The head of a water-jetting robot tilts on a stainless pin, and the stainless plate that carries the head must not gall on it. Please design the bearing between them.

Datum: the plate's inner face, which slides on another plate; nothing may stand proud of it. The plate is 10 mm thick with a reamed 25 mm bore. The pin is 19.95 mm in diameter. The underside of its 30 mm hexagon head sits 11.6 mm from the datum, on the outer side.

Radial load is 2.4 kN at most, knocks included. An operator tilts the head up to 30° each way a few times a shift. The joint is often soaked and may never be greased. One per robot, 40 robots a year.

Stainless on stainless seizes, so the bush is phosphor bronze, which runs against the pin when wet and poorly greased. At this size it is a simple turned part.

The outside is 25.04 mm, a light press in the 25 mm bore. The bore is 20 mm; even if pressing closes it by the full 0.04 mm, the 19.95 mm pin still turns. Over 10.4 mm of bearing length, 2.4 kN is 12 MPa, which is moderate for bronze.

A flange, 34 mm across and 1.5 mm thick, keeps the pin's head off the plate and leaves 0.1 mm of end play. The inner end stops 0.3 mm short of the sliding face, so it cannot rub. A 0.5 mm chamfer starts the press fit.

The part in FreeCAD (millimetres):

```python
"""Pivot bush."""

import math
import FreeCAD as App
import Part
from FreeCAD import Vector

PIVOT_D = 20
CRADLE_T, BUSH_D, BUSH_FLANGE = 10, 25, 1.5


def chamfered(profile):
    """The corners (diameter, z) of a turned profile; a third number is a 45 degree chamfer between that diameter and its face."""
    points = []
    for k, (d, z, *edge) in enumerate(profile):
        if not edge:
            points.append((d, z))
            continue
        for other in (k - 1, k + 1):
            d1, z1 = profile[other % len(profile)][:2]
            points.append((d + math.copysign(2 * edge[0], d1 - d), z) if z1 == z else (d, z + math.copysign(edge[0], z1 - z)))
    return points


def turned(profile):
    """The half section, in the XZ plane, of a piece that is turned about z."""
    points = [Vector(d / 2, 0, z) for d, z in chamfered(profile)]
    return Part.Face(Part.makePolygon(points + points[:1]))


PIVOT_BUSH = [(PIVOT_D, 0.3, 0.3), (BUSH_D + 0.04, 0.3, 0.5), (BUSH_D + 0.04, CRADLE_T), (34, CRADLE_T), (34, CRADLE_T + BUSH_FLANGE), (PIVOT_D, CRADLE_T + BUSH_FLANGE, 0.5)]

bush = turned(PIVOT_BUSH).revolve(Vector(0, 0, 0), Vector(0, 0, 1), 360)

result = bush
Part.show(result)
```
